- Receives the 2.4 GHz control signal in a toy quadcopter, at up to about 80 m.
- Datum: top face of the circuit board, z up.
- Board: 1 mm thick and 38 mm square, with a plated 0.8 mm hole at x = -16.5, y = -0.4 from its middle.
- Room: a foam dome, which the radio waves pass. Its ceiling is about 29 mm above the board at the hole, and its wall is 27 mm from the board's middle at z = 14.
- Plugs on the board stand 8 mm high, and their wires arch up to about z = 13.
- It must stand up by itself while the hull is pressed on.
- One per craft, so 100,000 a year, at the lowest price.

A quarter wave is the simplest aerial that works well: 300 / 2.44 / 4 = 31 mm. Standing straight up it would hit the foam ceiling at 29 mm, so it needs a bend.

I let it rise 14 mm, clear of the plugs and their wires, and then run 17 mm level along +y. With a bend of 1.5 mm radius, the wire above the board measures 14 + 17 - 0.6 = 30.4 mm. Its end stays over 3 mm from the dome's wall.

The material is plain copper wire, 0.6 mm thick. It solders directly, drops easily into the 0.8 mm hole and is stiff enough to hold its shape at this length. The foot passes the board and stands out 1.5 mm below for the solder joint.

Cutting and one bend make the whole piece, with no mould and no carrier.

The model, in OpenSCAD:

```openscad
// Aerial. A quarter wave of wire; z = 0 is the board's top.

$fn = 96;

BOARD_T = 1;
AERIAL_D = 0.6;
AERIAL_UP = 14;
AERIAL_RUN = 17;
AERIAL_BEND = 1.5;
TAIL = 1.5;  // of leads under the board

eps = 0.01;

module aerial() {
    // upright
    translate([0, 0, -BOARD_T - TAIL])
        cylinder(d = AERIAL_D, h = BOARD_T + TAIL + AERIAL_UP - AERIAL_BEND + eps);

    // bend
    translate([0, AERIAL_BEND, AERIAL_UP - AERIAL_BEND])
        rotate([90, 0, -90])
            rotate_extrude(angle = 90)
                translate([AERIAL_BEND, 0])
                    circle(d = AERIAL_D);

    // run
    translate([0, AERIAL_BEND - eps, AERIAL_UP])
        rotate([-90, 0, 0])
            cylinder(d = AERIAL_D, h = AERIAL_RUN - AERIAL_BEND + eps);
}

aerial();
```
